The lift unit sits on a tray and is clamped by hand at its front. Its rear must be held down without tools: the crew slides the unit forward and it engages. Design the piece that engages.

Take the tray's deck as zero height and the middle as zero across. Two dowels, 10 mm in diameter, stand 6 mm out of the tray's rear plate at ±100, 20 mm below the deck. The unit has two flat feet, 25 wide, at ±125 on the deck; your piece is welded under their ends. A window in the rear plate starts 40 mm below the deck and must stay open. In an overrun the unit's rear lifts with 0.5 kN. Rain, mud, 200 a year.

A strip with two holes does it: it hangs behind the rear plate, and sliding the unit forward puts it over the dowels. I saw it from S235 flat bar, 275 x 32 x 6. The length reaches the outer edges of both feet, and the 6 mm thickness uses the dowels' full length.

The holes are 10.5 mm at ±100, 20 mm below the top edge. Half a millimetre of play lets a dirty unit engage. They are drilled after welding, since the feet's welds would pull them out of place.

When the unit's rear lifts, the dowels bear on the lower side of the holes. There 6.75 mm of steel remain, and 250 N a dowel shears it with about 3 MPa. At 32 mm high the strip ends 8 mm above the window. It is zinc plated.

The model, in build123d:

```python
"""Lift hook. It goes over two dowels in the tray's rear plate and holds the rear of the lift unit down.

It is drawn lying flat: y is the height, with the deck at y = 0, and z points forward, to the rear plate.
HOOK_DOWEL_Z and DECK are heights from the tray's underside."""

from build123d import *

DOWN = (0, 0, -1)
SIDES = (-1, 1)
ON_BASE = (Align.CENTER, Align.CENTER, Align.MIN)
TRAY_W = 280
TRAY_H = 100
SIDE_W = 30
SIDE_X = (TRAY_W - SIDE_W) / 2
STRIP_T = 8
DECK = TRAY_H + STRIP_T
HOOK_DOWEL_X = 100
HOOK_DOWEL_Z = 88
DOWEL_CLEAR = 10.5
FOOT_W = 25
FOOT_T = 6
HOOK_H = 32


def drill(points, d, depth, way=DOWN):
    with Locations(*[Plane(p, z_dir=way) for p in points]):
        Cylinder(d / 2, depth, align=ON_BASE, mode=Mode.SUBTRACT)


with BuildPart() as p:
    Box(2 * SIDE_X + FOOT_W, HOOK_H, FOOT_T, align=(Align.CENTER, Align.MAX, Align.MIN))
    drill([(s * HOOK_DOWEL_X, HOOK_DOWEL_Z - DECK, FOOT_T) for s in SIDES], DOWEL_CLEAR, FOOT_T)

result = p.part
```
